- Covers a control board in a drone's nose, against knocks, stray water and the electrical noise of nearby motor leads.
- Datum: the board's centre, with its top face as z = 0. The board stands upright in the nose, so y points up and z forward.
- Board: 68 x 68 mm and 1.6 mm thick, with screw holes at x = ±29, y = ±29. The screws are 2.9 x 25 mm, self-tapping, and bite into posts behind the board.
- Parts on the board stand up to 14 mm high.
- Plugs go in from the front, within x = ±22 and y = -30 to -14.
- Next board: its edge is 44 mm from this board's centre along x.
- Heat: about 3 W, in nearly still air.
- 60,000 a year, for two kinds of board.

Noise is what rules out a plastic lid; an aluminium one shields the board and spreads its heat as well. It shields only if it is joined to the board's ground, and a cover painted all over would not be, since its screws end in plastic posts. So the tips of its four bosses are masked when it is painted, and a chromium(III) conversion coat under the paint, of a grade that conducts, keeps the bare tips from corroding. They press on bare, tinned ground pads, 8 mm across, round the four screw holes on the board's front; these pads are asked of the boards' designer. At this number a die casting in A380 is cheaper than a folded box with separate spacers.

The cover is 75 mm square and 17 mm high, with 1.8 mm walls and roof, which leaves 15.2 mm inside. It ends 37.5 mm from the centre, clear of the next board. The rim stands outside the board's edge, so only four bosses, 6.8 mm across at their tips, touch the board, right at its screws. One set of 25 mm screws then holds both pieces, with about 6 mm left to bite behind the board.

Eight fins, 6 mm high, add some 4,200 mm² to the roof. In still air the whole surface should run about 20 K above its surroundings at 3 W.

A 46 x 18 mm opening lets the plugs in. It faces the pull, as everything else does, so the die needs no slides.

The cover turns splashes aside but doesn't keep water out: what runs down the roof reaches the opening below the fins, and a gap of 1.7 mm stays open between the rim and the board's edge. So the boards themselves must stand the wet. Their designer is asked for a conformal coating, about 0.05 mm thick and kept off the ground pads and the plugs' contacts, and for sealed plugs that stay within the brief's 44 x 16 mm. The boards have neither yet, and mustn't fly without both.

The model, in FreeCAD:

```python
"""Module cover."""

from math import radians, tan

import FreeCAD as App
import Part
from FreeCAD import Vector

MODULE_BOARD = (68, 68)


def rect(length, width, x=0, y=0):
    return [(x + a * length / 2, y + b * width / 2) for a, b in ((1, 1), (-1, 1), (-1, -1), (1, -1))]


def sketch(length, width, x, y, z, r=0):
    """A rectangle at height z with its corners rounded."""
    centres = [Vector(cx, cy, z) for cx, cy in rect(length - 2 * r, width - 2 * r, x, y)]
    if not r:
        return Part.makePolygon(centres + centres[:1])
    arcs = [Part.makeCircle(r, c, Vector(0, 0, 1), 90 * i, 90 * i + 90) for i, c in enumerate(centres)]
    edges = []
    for arc, following in zip(arcs, arcs[1:] + arcs[:1]):
        start = arc.valueAt(arc.LastParameter)
        end = following.valueAt(following.FirstParameter)
        edges += [arc, Part.LineSegment(start, end).toShape()]
    return Part.Wire(edges)


def prism(length, width, z, h, draft, r=0, x=0, y=0):
    """Extrudes a rectangle from z by h (downward if negative), narrowing by the draft."""
    inset = abs(h) * tan(radians(draft))
    base = sketch(length, width, x, y, z, r)
    tip = sketch(length - 2 * inset, width - 2 * inset, x, y, z + h, r - inset if r else 0)
    return Part.makeLoft([base, tip], True, True)


def post(d, z, h, draft, at):
    """Round bosses or cored holes, d across at z, narrowing over h (downward if negative)."""
    tip = d / 2 - abs(h) * tan(radians(draft))
    return [Part.makeCone(d / 2, tip, abs(h), Vector(x, y, z), Vector(0, 0, h)) for x, y in at]


def board_holes(size):
    return rect(size[0] - 10, size[1] - 10)


MODULE_H = 17


def module_cover_body():
    return prism(MODULE_BOARD[0] + 7, MODULE_BOARD[1] + 7, 0, MODULE_H, 1.5, r=6)


cover = module_cover_body()
cover = cover.cut(prism(MODULE_BOARD[0] + 3.4, MODULE_BOARD[1] + 3.4, 0, MODULE_H - 1.8, 1.5, r=4.2))
posts = post(7.6, MODULE_H - 1, 1 - MODULE_H, 1.5, board_holes(MODULE_BOARD))  # their tips stay free of paint, to ground the cover on the board's pads
ribs = [prism(2.2, 44, MODULE_H, 6, 2.5, x=x, y=12) for x in range(-21, 22, 6)]
cover = cover.multiFuse(posts + ribs).removeSplitter()
cover = cover.cut(post(3.8, MODULE_H, -MODULE_H, 1, board_holes(MODULE_BOARD)))
cover = cover.cut(prism(46, 18, MODULE_H, -3, 3, r=2, y=-22))  # the plugs go in here

result = cover.removeSplitter()
Part.show(result)
```
